Two of these keep a lifting deck upright while cranks raise it 45 mm; each cart has four, so 1600 a year.

Heights from the cart's running ledge, deck down:
- the deck's beam has its underside at 124.6, with a round seat 40 across and 2 deep, and a hole for an M12 screw from above;
- two dry PTFE-lined bushes, bore 25, each 25 long, fill 28 to 53 and 93 to 118;
- the floor is at -15.5.

The post must stay in both bushes over the whole stroke. In an overrun the load can push each post sideways with 1.5 kN at the beam's underside, deck up. The crank shafts bow under load and tilt their pins 0.21 degrees. The pins' rollers, 20 wide, have 0.1 of play in the slots under the beam; the beam itself must be free to lean 0.08 degrees. No grease; dry warehouse.

Length is decided at both ends of the stroke. Down, the foot stops at -13.5, 2 above the floor. Up, it is at 31.5, so the lower bush still holds about 20 of its 25 mm. Overall that makes 140.1.

With the deck up, the beam is 52 above the upper bush. The 1.5 kN gives 77 N m there, or about 51 MPa in the post. I turn it from quenched and tempered 42CrMo4, which bears that with ease, and grind the shank, since a dry bush wears on a rough one.

The shank is 24.85. The 0.15 of play over 90 mm of bushes lets the beam lean just under 0.1 degrees. It needs 0.08. The pins' 0.21 is taken up in the slots: across a 20 mm roller it comes to 0.07, within the 0.1 of play. The head, 39.94 across and 6 thick, fits the beam's seat, which takes the side force off the M12 screw. The thread is 24 deep, and a tapered foot finds the bushes.

The model, in CadQuery:

```python
"""Guide post. Its head is spigoted in the beam. z = 0 is the head's top, 126.6 above the running ledge with the deck down"""

import cadquery as cq

T35 = 3.42
SPIGOT_PLAY = 0.06
POST_D = 25
POST_FOOT = -13.5
POST_PLAY = 0.15
POST_HEAD, POST_RECESS, POST_THREAD = (40, 6), 2, 24
DECK_TOP = 140
BEAM_T = 12
BEAM_TOP = DECK_TOP - T35
BEAM_UNDER = BEAM_TOP - BEAM_T
PITCH = {3: 0.5, 4: 0.7, 5: 0.8, 6: 1, 8: 1.25, 10: 1.5, 12: 1.75}
CORE = {3: 2.5, 4: 3.3, 5: 4.2, 6: 5, 8: 6.8, 10: 8.5, 12: 10.2}


def core_depth(size, deep):
    return deep + 3 * PITCH[size]


def blind_thread(size, deep):
    """A tapped hole, with the core hole and the drill's point beyond it."""
    core, bottom = CORE[size], -core_depth(size, deep)
    return turned([(0, 0), (size, 0), (size, -deep), (core, -deep), (core, bottom), (0, bottom - 0.3 * core)])


def turned(profile):
    """Revolves (diameter, z) points about z."""
    return (
        cq.Workplane("XZ")
        .polyline([(d / 2, z) for d, z in profile])
        .close()
        .revolve(360, (0, 0), (0, 1))
    )


POST_L = BEAM_UNDER + POST_RECESS - POST_FOOT

d, head, high = POST_D - POST_PLAY, POST_HEAD[0] - SPIGOT_PLAY, POST_HEAD[1]
result = turned(
    [(0, -POST_L), (d - 3, -POST_L), (d, 1.5 - POST_L), (d, -high), (head, -high), (head, -0.5), (head - 1, 0), (0, 0)]
).cut(blind_thread(12, POST_THREAD))
```
